Dealers' technicians reach a robot's fuses, power board and computer through an opening in the back of its bell-shaped cover. This part closes it. Heights from the floor, y rearward from the robot's axis, mm.
- The bell is 3 thick. Its outer radius is 238 at 254 high, 225 at 318 and 170 at 438, blended by a radius of 450.
- The opening runs from the bell's foot at 254 up to 402. It is 204 wide at the top, and each side spreads by 12° downward.
- Behind the top edge the bell has a rib at radius 180.
- Two brackets offer M4 nuts, facing rearward, at x ±82, 268 high, with their faces at y 211.
- Drinks spilled above run down the bell and must stay outside. A 3 × 6 self-adhesive sponge strip is available.
- Must continue the bell's surface and come off rearward. 2,000 a year.

The door continues a double-curved painted cover, so it is moulded in the same way: ABS, 3 mm thick, painted. Its edges are drafted by 1° toward the rear, the way it leaves both the mould and the bell.

Against spills, a flange runs along the top and both sides, 6.6 mm deep from the outer surface. It carries the 6 mm sponge strip on edge. The seam is 2.2 mm wide, so the 3 mm strip is squeezed by about a quarter. The foot stays open, since water runs down past it outside.

Two screws are enough. At the top, the flange stands 0.6 mm off the bell's rib and can't be pushed in further than that. Low down, two round wells reach in to the brackets and end in 3 mm floors with 4.5 mm holes. The screw heads lie deep in the wells, and a screwdriver comes straight from behind.

CAD program (build123d, mm):

```python
"""Service door. Opens the room over the shelf: fuses, power board, computer, fan and their plugs"""

import math
from build123d import *

SIDES = (-1, 1)
CLEAR = {3: 3.4, 4: 4.5, 5: 5.5, 6: 6.6, 8: 9}  # ISO 273 medium
WALL = 3
DRAFT = 1
RIM_SCREW_R = 218
RIM_BEARINGS = (22, 52)
BELL_FOOT = 254
BELL_TOP = 438
BELL = [(238, BELL_FOOT), (225, 318, 450), (170, BELL_TOP)]
DOOR_HALF = 100
DOOR_TOP = 400
DOOR_LEAN = 12
DOOR_SCREW_Y, DOOR_SCREW_Z = 211, 268
DOOR_FLANGE = 6.6
BACK_Y = -80
UPRIGHT_Y = -115
UPRIGHT_REAR = UPRIGHT_Y + 20


def outline(corners, plane=Plane.XY):
    """A closed sketch through the corners, each rounded by its radius."""
    with BuildSketch(plane) as sketch:
        Polygon(*[c[:2] for c in corners], align=None)
        for c in corners:
            if len(c) > 2 and c[2] > 0:
                fillet(sketch.vertices().sort_by_distance((c[0], c[1], 0))[0], c[2])
    return sketch.sketch


def parallel(corners, d):
    """The line that runs d to the left of an open row of corners."""
    ways = [Vector(b[0] - a[0], b[1] - a[1]).normalized() for a, b in zip(corners, corners[1:])]
    out = []
    for c, a, b in zip(corners, ways[:1] + ways, ways + ways[-1:]):
        shift = Vector(-a.Y - b.Y, a.X + b.X) * (d / (1 + a.dot(b)))
        radius = c[2] - math.copysign(1, a.cross(b).Z) * d if len(c) > 2 else 0
        out.append((c[0] + shift.X, c[1] + shift.Y, radius))
    return out


def both_sides(half):
    return list(half) + [(-c[0], *c[1:]) for c in half[::-1]]


def turned(corners):
    """A body of revolution about z, from corners (r, z)."""
    with BuildPart() as p:
        revolve(outline(corners, Plane.XZ), Axis.Z)
    return p.part


def polar(r, bearing):
    return r * math.sin(math.radians(bearing)), -r * math.cos(math.radians(bearing))


def facing(point, way):
    """A place whose z looks along way."""
    return Plane(origin=point, x_dir=AFT if way[0] else ACROSS, z_dir=way).location


AFT = (0, 1, 0)
ACROSS = (1, 0, 0)
RIM_SCREWS = [(sx * polar(RIM_SCREW_R, b)[0], sy * polar(RIM_SCREW_R, b)[1]) for sy in (1, -1) for sx in SIDES for b in RIM_BEARINGS]


def bell_wall():
    inner = parallel(BELL, WALL)
    lip = [(166.6, BELL_TOP), (165.2, BELL_TOP + 5), (163.4, BELL_TOP + 5), (164.4, BELL_TOP - 2), (168.4, BELL_TOP - 3.7)]  # the bell's upper lip, above the door
    return turned([*BELL[:2], (*BELL[2], 1), *lip, inner[1], (BELL[0][0] - WALL, BELL_FOOT)])


def door_opening(seam=0, draft=DRAFT):
    """The service door's outline, drafted so that it leaves rearward"""
    low, top, half = BELL_FOOT - 10 * bool(seam), DOOR_TOP + seam, DOOR_HALF + seam * math.tan(math.radians(45 - DOOR_LEAN / 2))
    side = [(half + (top - low) * math.tan(math.radians(DOOR_LEAN)), low, 3), (half, top, 15 + seam)]
    with BuildPart() as p:
        with BuildSketch(Plane.XZ.offset(-240)):
            add(outline(both_sides(side)))
        extrude(amount=100, taper=draft)
    return p.part


DOOR_FEET = [(x, y) for x, y in RIM_SCREWS if y > 0 and abs(x) < DOOR_HALF]
DOOR_WELLS = [facing((x, DOOR_SCREW_Y, DOOR_SCREW_Z), AFT) for x, _ in DOOR_FEET]


def door_rim(outer, inner, depth):
    """What lies between two outlines along the door's top and sides, to a depth under the bell's surface."""
    with BuildPart() as p:
        add(turned([*BELL, *parallel(BELL, depth)[::-1]]) & outer)
        add(inner, mode=Mode.SUBTRACT)
        split(bisect_by=Plane.XY.offset(BELL_FOOT + 4), keep=Keep.TOP)
    return p.part


def cover_well(inset=0):
    """A screw well of the door, or its bore if inset; z runs rearward from the bracket's face that the well bears on"""
    top = BACK_Y - UPRIGHT_REAR + (1 if inset else -1)
    return turned([(0, inset), (9 - inset, inset), (9.6 - inset, top), (0, top)])


with BuildPart() as p:
    with Locations(*DOOR_WELLS):
        add(cover_well())
    add(turned([(0, BELL_FOOT), *parallel(BELL, WALL / 3), (0, BELL_TOP)]), mode=Mode.INTERSECT)
    add(bell_wall() & door_opening())
    add(door_rim(door_opening(), door_opening(-WALL - 0.5, -DRAFT / 2), DOOR_FLANGE))  # carries the seal
    with Locations(*DOOR_WELLS):
        add(cover_well(WALL), mode=Mode.SUBTRACT)
        Hole(CLEAR[4] / 2, 5)

result = p.part
```
